Design the bracket that hangs an air grinder under a robot's quick-change plate. The origin is where motor and spindle axes cross; y runs back along the motor, z up.

- Quick-change plate: 66 mm disc, underside at z = 36.5, centred at y = 64. Four M6 on a 50 mm circle, on the x and y directions; two 5 mm dowels 42 apart, on the diagonal between +x and +y.
- Grinder's side faces: x = −48.5 at z = −5, and x = 39.5 at z = 0, each with an M8 thread.
- Grinder's rear face: y = 151, on the motor's axis, with a 24.9 mm round land passing through.
- Keep clear: motor barrel up to z = 27.5; the gear head round the spindle's axis, up to z = 22; an exhaust cap of 36 mm diameter, x = −34 to −44.8.
- Load: 100 N upward at y = −61.5.
- Low mass matters. 300 a year.

Taking moments, the load puts 140 N on the two side points together and 40 N on the rear one. Those are light forces, so stiffness and true holes matter more than strength.

One sheet of 2.5 mm 5052 covers all four faces. It is laser cut and six flanges are bent down: two become the ears, one the rear ring, and the rest stiffen the top. Without flanges the top would see 140 N × 31 mm / 97 mm³ = 45 MPa at the plate's front edge and would flex. The plan narrows toward the ring to save mass, and the long sides are arched over the barrel.

The six corners are welded and dressed. Welding pulls sheet out of place, so the holes that locate grinder and plate are drilled afterwards in one jig: 8.4 mm for the M8 screws, 25.0 for the land and 5.04 for the dowels. Two windows pierce the top near the front.

CAD program (CadQuery, mm):

```python
"""Cradle."""

import math
import cadquery as cq

SLIP = 0.04  # a shaft under the bore that it slides into
M6_HOLE_D, M8_HOLE_D = 6.6, 8.4
EXHAUST_Z = -5
LUG_FACE = 39.5
SLEEVE_END = 151
ADAPTER_LAND_D = 24.9
ADAPTER_PLAY = 0.1
SHEET_T, SHEET_R, CRADLE_TOP = 2.5, 2.5, 36.5
NEAR_EAR, FAR_EAR, CRADLE_FRONT, CRADLE_KINK, RING_R = -51, LUG_FACE + SHEET_T, -11, 42, 25
CRADLE_REAR = SLEEVE_END + SHEET_T
CRADLE_PLAN = [(NEAR_EAR, CRADLE_FRONT), (FAR_EAR, CRADLE_FRONT), (FAR_EAR, CRADLE_KINK), (RING_R, CRADLE_REAR), (-RING_R, CRADLE_REAR), (NEAR_EAR, CRADLE_KINK)]
LIP_FOOT, ARCH_TOP, ARCH_FRONT, ARCH_REAR, EAR_R, FAR_EAR_BACK = 24, 26.5, 21.5, 15, 10.5, 14
EAR_KNEE = (27, 11, 6)  # the near ear's back edge: y and z of its knee, y of its foot
WINDOW_XS, WINDOW_Y, WINDOW_W, WINDOW_L = (-22, 5), 6, 19, 12
CHANGER_Y = 64
CHANGER_TURN = 135
ISO_CIRCLE = 50
PLATE_DOWEL = 5
PLATE_DOWELS_APART = 42


def polar(radius, angle):
    return radius * math.cos(math.radians(angle)), radius * math.sin(math.radians(angle))


def outline(points):
    """A closed sketch through (x, y). A third number rounds that corner to this radius."""
    corners = [p[:2] for p in points]
    sketch = cq.Sketch().polygon(corners + corners[:1])
    for x, y, radius in [p for p in points if len(p) > 2]:
        sketch = sketch.reset().vertices(cq.selectors.NearestToPointSelector((x, y, 0))).fillet(radius)
    return sketch.reset()


BEND_OUT = SHEET_R + SHEET_T
BEND_FOOT = CRADLE_TOP - BEND_OUT
SEAM, RELIEF_R, RING_RELIEF = 0.15, 0.8, 1.6  # all six corners are welded shut and dressed; they stand as bent, with root gaps and reliefs
CRADLE_HOLES = [((NEAR_EAR, 0, EXHAUST_Z), (-1, 0, 0), M8_HOLE_D), ((FAR_EAR, 0, 0), (1, 0, 0), M8_HOLE_D), ((0, CRADLE_REAR, 0), (0, 1, 0), ADAPTER_LAND_D + ADAPTER_PLAY),
                *[((x, CHANGER_Y + y, CRADLE_TOP), (0, 0, 1), PLATE_DOWEL + SLIP)
                  for x, y in [polar(PLATE_DOWELS_APART / 2, CHANGER_TURN + a) for a in (90, -90)]]]
WRAPS = [(0, 0), (1, 0), (0, 1), (0, 0), (1, 0), (0, 1)]  # the ends at which a flange's bend widens to shut the corner


def cradle_sides():
    """For each flange: the plane of its outer face (x along it, y up), its bend's length, and how far it reaches past that at each end."""
    corners = [cq.Vector(*p) for p in CRADLE_PLAN]
    ways = [(b - a).normalized() for a, b in zip(corners, corners[1:] + corners[:1])]
    halves = [math.tan(ways[k - 1].getAngle(ways[k]) / 2) for k in range(len(ways))]
    sides = []
    for k, (way, start, end) in enumerate(zip(ways, halves, halves[1:] + halves[:1])):
        gap = RING_RELIEF if k == 3 else SEAM
        length = (corners[(k + 1) % len(corners)] - corners[k]).Length - BEND_OUT * (start + end) - 2 * gap
        face = cq.Plane(corners[k] + way * (BEND_OUT * start + gap), way, way.cross(cq.Vector(0, 0, 1)))
        before, after = (SHEET_R * half + gap - SEAM for half in (start, end))
        sides.append((face, length, BEND_OUT + SEAM if k == 1 else before, BEND_OUT + SEAM if k == 5 else after))
    return sides


def bend_ends(k, turned):
    """Where the bend of flange k begins and ends along its face, so many degrees round."""
    _, length, before, after = cradle_sides()[k]
    share = math.sin(math.radians(turned))
    return -before * WRAPS[k][0] * share, length + after * WRAPS[k][1] * share


def cradle_top():
    windows = (
        cq.Workplane(origin=(0, 0, CRADLE_TOP))
        .pushPoints([(x, WINDOW_Y) for x in WINDOW_XS])
        .box(WINDOW_W, WINDOW_L, 4 * SHEET_T)
        .edges("|Z").fillet(2)
    )
    return (
        cq.Workplane(origin=(0, 0, CRADLE_TOP))
        .polyline(CRADLE_PLAN).close()
        .offset2D(-BEND_OUT, "intersection")
        .extrude(-SHEET_T)
        .vertices(">Z").circle(RELIEF_R).cutBlind(-SHEET_T)
        .center(0, CHANGER_Y)
        .polarArray(ISO_CIRCLE / 2, 0, 360, 4).circle(M6_HOLE_D / 2).cutBlind(-SHEET_T)
        .cut(windows)
    )


def cradle_flange(k):
    """The flat of flange k below its bend."""
    face, length, before, after = cradle_sides()[k]
    left, right, top = -before, length + after, BEND_FOOT
    along = lambda y: abs(y - face.origin.y)
    if k == 3:  # the ring round the inlet
        middle, ring = length / 2, RING_R - 0.5
        return (
            cq.Workplane(face)
            .moveTo(left, top)
            .lineTo(left, ARCH_REAR - 0.5)
            .lineTo(middle - ring, ARCH_REAR - 2.5)
            .lineTo(middle - ring, 0)
            .threePointArc((middle, -ring), (middle + ring, 0))
            .lineTo(middle + ring, ARCH_REAR - 2.5)
            .lineTo(right, ARCH_REAR - 0.5)
            .lineTo(right, top)
            .close()
            .extrude(-SHEET_T)
        )
    if k == 0:  # front lip
        points = [(left, top), (left, LIP_FOOT), (right, LIP_FOOT), (right, top)]
    elif k == 1:  # far ear
        back = along(FAR_EAR_BACK)
        points = [(left, top), (left, -EAR_R, EAR_R), (back, -EAR_R, EAR_R), (back, ARCH_TOP, 3), (right, ARCH_TOP), (right, top)]
    elif k == 2:  # far side
        points = [(left, top), (left, ARCH_TOP), (right - 25, ARCH_TOP, 40), (right, ARCH_REAR), (right, top)]
    elif k == 4:  # near side, arched over the sleeve
        points = [(left, top), (left, ARCH_REAR), (left + 28, ARCH_TOP, 70), (right - 14, ARCH_TOP, 40), (right, ARCH_FRONT), (right, top)]
    else:  # near ear
        points = [(left, top), (left, ARCH_FRONT), (along(EAR_KNEE[0]), EAR_KNEE[1], 50), (along(EAR_KNEE[2]), EXHAUST_Z - EAR_R, EAR_R),
                  (right, EXHAUST_Z - EAR_R, EAR_R), (right, top)]
    return cq.Workplane(face).placeSketch(outline(points)).extrude(-SHEET_T)


def cradle_bend(k):
    face = cradle_sides()[k][0]
    centre = face.origin - face.zDir * BEND_OUT + cq.Vector(0, 0, BEND_FOOT)
    sections = []
    for turned in range(0, 91, 15):
        angle = math.radians(turned)
        out = cq.Vector(0, 0, 1) * math.cos(angle) + face.zDir * math.sin(angle)
        start, end = bend_ends(k, turned)
        section = cq.Workplane(cq.Plane(centre, face.xDir, face.xDir.cross(out)))
        sections.append(section.moveTo(start, SHEET_R).rect(end - start, SHEET_T, centered=False).val())
    return cq.Workplane(obj=cq.Solid.makeLoft(sections))


cradle = cradle_top()
for k in range(len(CRADLE_PLAN)):
    cradle = cradle.union(cradle_bend(k)).union(cradle_flange(k))
for place, out, d in CRADLE_HOLES:
    cradle = cradle.cut(cq.Workplane(cq.Plane(place, normal=out)).circle(d / 2).extrude(-2 * SHEET_T))

result = cradle
```
